A sprocket on our torque limiter has to turn on something when it slips, and that's this part. It fills the ring between the hub's seat, 63.5 mm in diameter, and the sprocket's bore, 74 H8. The seat has three slots along the axis, 10 mm wide, with floors at least 2.5 mm below its surface and no further than 28.5 mm from the axis. The part mustn't turn on the hub.

Sprockets are 8.7 mm thick or more. A friction facing closes the space on each side, and each facing may wear 1.6 mm deep where the sprocket rubs, leaving the unworn part standing in towards you. You must not get pinched. Chain pull is 3.5 kN, with slip at 60 rpm for up to ten seconds. Nobody will oil it, because oil would ruin the facings. Make 5,000 a year.

Length comes first: 8.7 mm less two lots of 1.6 mm leaves 5.5 mm. The outside is 73.95 mm, for a running fit in the 74 mm bore, and the inside is 63.7 mm, to slip onto the seat.

With its chamfers off, the outside bears on 4.9 mm of length, so 3.5 kN gives 3,500 / (4.9 × 73.95) = 9.7 MPa. That is a fair load for porous sintered steel that carries its own oil, since slip lasts only seconds.

A 6 mm wide rib in the bore reaches in to 29 mm from the axis. It stands in a slot with 0.5 mm over the floor and stops the bush turning. The rib runs the full length, so one outline presses straight through the die. Each end has a 0.3 mm chamfer with a 0.2 mm land beside it, so the punches need no knife edge.

CAD program (FreeCAD, mm):

```python
"""Bush. stock: what is left on the outside for sizing."""

import FreeCAD as App
import Part
from FreeCAD import Vector

FACING_T = 3.2
SPROCKET_T = 8.7          # ANSI no. 50; for a thinner plate the same tools press a shorter bush
BUSH_L = SPROCKET_T - FACING_T
BUSH_OD = 73.95           # a sprocket bored 74 H8 turns on it
BUSH_ID = 63.7            # slips onto the seat
BUSH_CHAMFER = 0.3
BUSH_LAND = 0.2           # beside each chamfer
RIB_W = 6                 # stands in a slot, so that the bush can't turn on the hub
RIB_TIP = 29              # from the axis
stock = 0

r_land = BUSH_OD / 2 - BUSH_LAND
r_outer = BUSH_OD / 2 + stock
profile = Part.makePolygon([
    Vector(0, 0, 0),
    Vector(r_land - BUSH_CHAMFER, 0, 0),
    Vector(r_land, 0, BUSH_CHAMFER),
    Vector(r_outer, 0, BUSH_CHAMFER),
    Vector(r_outer, 0, BUSH_L - BUSH_CHAMFER),
    Vector(r_land, 0, BUSH_L - BUSH_CHAMFER),
    Vector(r_land - BUSH_CHAMFER, 0, BUSH_L),
    Vector(0, 0, BUSH_L),
    Vector(0, 0, 0),
])
bush = Part.Face(profile).revolve(Vector(0, 0, 0), Vector(0, 0, 1), 360)

# bore with its rib
bore = Part.makeCylinder(BUSH_ID / 2, BUSH_L)
rib = Part.makeBox(BUSH_ID / 2, RIB_W, BUSH_L, Vector(RIB_TIP, -RIB_W / 2, 0))
bush = bush.cut(bore.cut(rib))

result = bush
Part.show(result)
```
